- Fixed bottom plate of a hand-operated alignment stage. Datum: exposure axis x = y = 0; z = 0 on the machine's base plate.
- Two miniature rails, 12 mm wide and 145 long, lie along x at y ±95. With their blocks they are 13 mm high, and carry a slide whose underside is at z 23.
- The slide moves ±5 mm. It covers x -120 to 132, and at the front left (y -142 to -112) reaches x -164.
- A micrometer holder of 20 x 28 mm stands at (158, -130), and a spring abutment 25 mm square at (-147.5, -40). They push against each other with up to 20 N.
- A lift motor hangs through the middle. Its corners reach 56 mm from the turntable's axis, which moves ±5 mm in x and y.
- Load: 320 N downward at most.
- The stage is assembled on a bench, then fixed in the machine.
- Room: x ±170, y -147 to 162.
- 40 a year; cleanroom.

What matters here is that both rails lie in one plane and stay parallel. So their seats and threads are on one face of a 6061 plate and are cut in one set-up, with the plate held by vacuum. That gives the common plane, but not yet the parallelism: the plate has no shoulder for the rails, and M3 screws have 0.5 mm of play in their 3.5 mm holes. So on the bench the second rail is set parallel to the first with a dial indicator before its screws are tightened. The plate measures 336 x 270 mm. Its 10 mm thickness brings the slide to z 23, and the base plate below backs it up against the 320 N.

The hole in the middle is 145 mm across. With 5 mm of travel both ways the motor's corner can reach 56 + 7 = 63 mm, which leaves over 9 mm.

The stage arrives assembled, so its fixings must be reached past the slide. Five M6 screws go in from above, at x ±152, outside the slide's travel. At the front left the slide covers the corner, so the plate has a thread there for a screw from below. Two dowels at x ±152, one in a slot, set its position.

The holder's M4 heads are sunk 5 mm into the underside, so that the plate lies flat. It is anodised.

CAD program (build123d, mm):

```python
"""Stage base.

Sizes are given from the exposure axis and the floor; the machine's base plate lies at 885. The finished plate has its origin in the middle of its underside, at x 0, y -10 from the exposure axis.
"""

from collections import Counter
from copy import copy
from itertools import count
from build123d import *

RIGHT = (1, 0, 0)
BACK = (0, 1, 0)
UP = (0, 0, 1)
DOWN = (0, 0, -1)
CUT = Mode.SUBTRACT


def about(middle, size):
    return middle - size / 2, middle + size / 2


def seat(point, up=UP, across=None):
    """A place whose z points along up."""
    return Location(Plane(point, x_dir=across or (BACK if abs(up[0]) > 0.9 else RIGHT), z_dir=up))


def grid(xs, ys, zs):
    """All points with these coordinates; each is a number or several."""
    xs, ys, zs = (v if isinstance(v, (tuple, list)) else (v,) for v in (xs, ys, zs))
    return [(x, y, z) for x in xs for y in ys for z in zs]


def row(pitch, count, middle=0):
    return [middle + pitch * (k - (count - 1) / 2) for k in range(count)]


class Span:
    """The room that a piece or feature takes: from and to along x, y and z."""

    def __init__(self, x, y, z):
        self.x, self.y, self.z = (tuple(sorted(v)) for v in (x, y, z))
        (self.x0, self.x1), (self.y0, self.y1), (self.z0, self.z1) = self.x, self.y, self.z
        self.xm, self.ym, self.zm = (sum(v) / 2 for v in (x, y, z))
        self.size = (self.x1 - self.x0, self.y1 - self.y0, self.z1 - self.z0)
        self.place = Pos(self.xm, self.ym, self.z0)
        self.datum = Plane.XY.shift_origin((-self.xm, -self.ym, 0)).offset(-self.z0)


class Screws:
    """A pattern of like screws: points on the face that they enter, the way their heads look, how deep the heads are sunk, and the frames in which it repeats."""

    used = Counter()  # patterns of one name are numbered on

    def __init__(self, name, size, points, up=UP, sink=0, frames=(Pos(),)):
        self.name, self.size, self.sink, self.up, self.frames = name, size, sink, up, frames
        self.kind, thread = size.split(" M")
        self.d, self.length = map(float, thread.split("x"))
        self.seats = [seat(p, up) * Pos(0, 0, -sink) for p in points]
        self.first = self.used[name] + 1
        self.used[name] += len(points) * len(frames)

    def within(self, *frames):
        """The same pattern in other frames; with none, once, just as its points are given."""
        other = copy(self)
        other.frames = frames or (Pos(),)
        return other

    def places(self):
        return [frame * place for frame in self.frames for place in self.seats]

    def names(self, *frames):
        count = len(self.seats)
        return [f"{self.name}-{self.first + k * count + n}" for k in frames or range(len(self.frames)) for n in range(count)]


class Dowels:
    """Pairs of upright dowels across a joint, given by their points on it: half of each is pressed into the lower piece, and the upper one slips over the rest.

    A wide pair gives the angle of its line; its second dowel stands in a slot along that line.
    """

    def __init__(self, name, size, points, line=None):
        self.name, self.size, self.points = name, size, points
        self.holes, self.slots = (points, []) if line is None else (points[::2], [Pos(p) * Rot(180, 0, line) for p in points[1::2]])
        self.places = [Pos(x, y, z - size[1] / 2) for x, y, z in points]
        self.names = [f"{name}-{k + 1}" for k in range(len(points))]


def rail_holes(rail, length):
    return grid(row(rail["pitch"], int((length - 12) // rail["pitch"]) + 1), 0, rail["high"])


CLEARANCE = {2.5: 2.9, 3: 3.4, 4: 4.5, 5: 5.5, 6: 6.6, 8: 9}
COUNTERBORE = {2.5: 5, 3: 6.5, 4: 8, 5: 10, 6: 11, 8: 15}
SUNK_HEAD = 2.24  # times the thread
PRESS = 0.02  # interference of pressed seats
RAIL_12 = dict(width=12, high=8, waist=10, pitch=25, hole=3.5, head=6, sink=4.5, top=13, gap=3, block=(34.7, 27), steel=21.7, holes=(15, 20), thread=3, deep=3.5)
DECK = 885
BASE_PLATE = Span((-265, 244), (-245, 422), (DECK - 18, DECK))
LIFT_WELL = 145  # room for the lift motor
STAGE_BASE = Span((-168, 168), (-145, 125), (DECK, DECK + 10))
X_PLATE = Span((-164, 132), (-142, 155), (STAGE_BASE.z1 + RAIL_12["top"], STAGE_BASE.z1 + RAIL_12["top"] + 12))
Y_PLATE = Span((-163, 112), (-155, 115), (X_PLATE.z1 + RAIL_12["top"], X_PLATE.z1 + RAIL_12["top"] + 16))
X_PLATE_EDGE = -120
STAGE_RAIL = 145
STAGE_GAUGE = 190
X_RAILS = [Pos(0, y, STAGE_BASE.z1) for y in about(0, STAGE_GAUGE)]
ARM_ANGLE = 45
ARM_RADIUS = 155
ARM_SPRING_RADIUS = 133
ARM = Rot(0, 0, ARM_ANGLE)  # the rotation arm lies along its -x
SPINDLE_REACH = 37
HOLDER_T = 20
ANVIL_T = 16
X_MICROMETER = Location((STAGE_BASE.x1, -130, 964), (0, 0, 90))
Y_MICROMETER = Pos(-150, -138, 955)
TURN_MICROMETER = ARM * Pos(-ARM_RADIUS, -ANVIL_T / 2 - SPINDLE_REACH, 977)
MICROMETERS = [X_MICROMETER, Y_MICROMETER, TURN_MICROMETER]
HOLDER_HEIGHTS = [place.position.Z - plate.z1 for place, plate in zip(MICROMETERS, (STAGE_BASE, X_PLATE, Y_PLATE))]
HOLDERS = [place * Pos(0, HOLDER_T / 2, -height) for place, height in zip(MICROMETERS, HOLDER_HEIGHTS)]
RETURN_GAP = 15
SPRING_BLOCKS = [Location((X_PLATE_EDGE - RETURN_GAP, -40, STAGE_BASE.z1), (0, 0, 90)), Pos(-60, Y_PLATE.y1 + RETURN_GAP, X_PLATE.z1),
                 ARM * Pos(-ARM_SPRING_RADIUS, ANVIL_T / 2 + RETURN_GAP, Y_PLATE.z1)]
STAGE_SCREWS = Screws("Stage screw", "ISO4762 M6x20", grid(about(0, 304), (-10, 110), STAGE_BASE.z1) + grid(152, -90, STAGE_BASE.z1))
STAGE_FRONT_SCREW = Screws("Stage screw", "ISO4762 M6x20", [(-130, -125, BASE_PLATE.z0)], DOWN, 7)
STAGE_DOWELS = Dowels("Stage dowel", (6, 20), grid(about(0, 304), 50, DECK), 0)
X_RAIL_SCREWS = Screws("Rail screw", "ISO4762 M3x10", rail_holes(RAIL_12, STAGE_RAIL), UP, RAIL_12["sink"], X_RAILS)
HOLDER_SCREWS = Screws("Holder screw", "ISO4762 M4x20", grid(about(0, 16), 0, -10), DOWN, 5, HOLDERS)
SPRING_BLOCK_SCREWS = Screws("Spring block screw", "ISO4762 M3x30", grid(about(0, 16), 12.5, 26), UP, 3.5, SPRING_BLOCKS)


def block(span, radius=0, axis=Axis.Z, mode=Mode.ADD, edge=0):
    """A box, its edges along axis rounded, or all its edges broken."""
    with BuildPart() as box:
        with Locations((span.xm, span.ym, span.zm)):
            Box(*span.size)
        if radius:
            fillet(box.edges().filter_by(axis), radius)
        if edge:
            chamfer(box.edges(), edge)
    add(box.part, mode=mode)


def rod(d, length, starts=((0, 0, 0),), along=UP, mode=Mode.ADD):
    with Locations(*[seat(start, along) for start in starts]):
        Cylinder(d / 2, length, align=(Align.CENTER, Align.CENTER, Align.MIN), mode=mode)


def bore(d, depth, starts=((0, 0, 0),), along=DOWN):
    rod(d, depth, starts, along, CUT)


def turned(profile, mode=Mode.ADD):
    """A profile of (radius, z) or (radius, z, corner radius), revolved about z."""
    with BuildPart() as solid:
        with BuildSketch(Plane.XZ) as section:
            with BuildLine():
                Polyline(*[c[:2] for c in profile], close=True)
            make_face()
            for r, z, radius in (c for c in profile if len(c) > 2):
                fillet(section.vertices().sort_by_distance((r, z, 0))[0], radius)
        revolve(axis=Axis.Z)
    add(solid.part, mode=mode)


def slots(length, width, places, depth, mode=CUT):
    """Round-ended slots along each place's x, from its plane downward."""
    with BuildPart() as slot:
        with BuildSketch():
            SlotOverall(length, width)
        extrude(amount=-depth)
    with Locations(*places):
        add(slot.part, mode=mode)


def drill(*patterns):
    """Clearance holes, with their counterbores or countersinks."""
    for s in patterns:
        r, head = CLEARANCE[s.d] / 2, SUNK_HEAD * s.d / 2
        mouth = [(r, r - head), (head, 0)] if s.kind == "ISO10642" else [(r, 0)]
        if s.sink:
            mouth += [(COUNTERBORE[s.d] / 2, 0), (COUNTERBORE[s.d] / 2, s.sink)]
        with Locations(*s.places()):
            turned([(0, -s.length), (r, -s.length), *mouth, (0, s.sink)], CUT)


def tap_through(*patterns):
    for s in patterns:
        with Locations(*s.places()):
            bore(s.d, s.length + 3 * s.d)


def dowel_holes(*patterns):
    """Holes reamed and slots milled to slip, in the upper piece."""
    for p in patterns:
        d, depth = p.size[0], p.size[1] / 2 + 1.5
        bore(d + PRESS, depth, p.holes, UP)
        if p.slots:
            slots(1.5 * d, d + PRESS, p.slots, depth)


with BuildPart(STAGE_BASE.datum) as plate:
    block(STAGE_BASE, 1)
    bore(LIFT_WELL, STAGE_BASE.size[2], [(0, 0, STAGE_BASE.z1)])
    drill(STAGE_SCREWS, HOLDER_SCREWS.within(HOLDERS[0]))
    dowel_holes(STAGE_DOWELS)
    tap_through(X_RAIL_SCREWS, STAGE_FRONT_SCREW, SPRING_BLOCK_SCREWS.within(SPRING_BLOCKS[0]))

result = plate.part
```
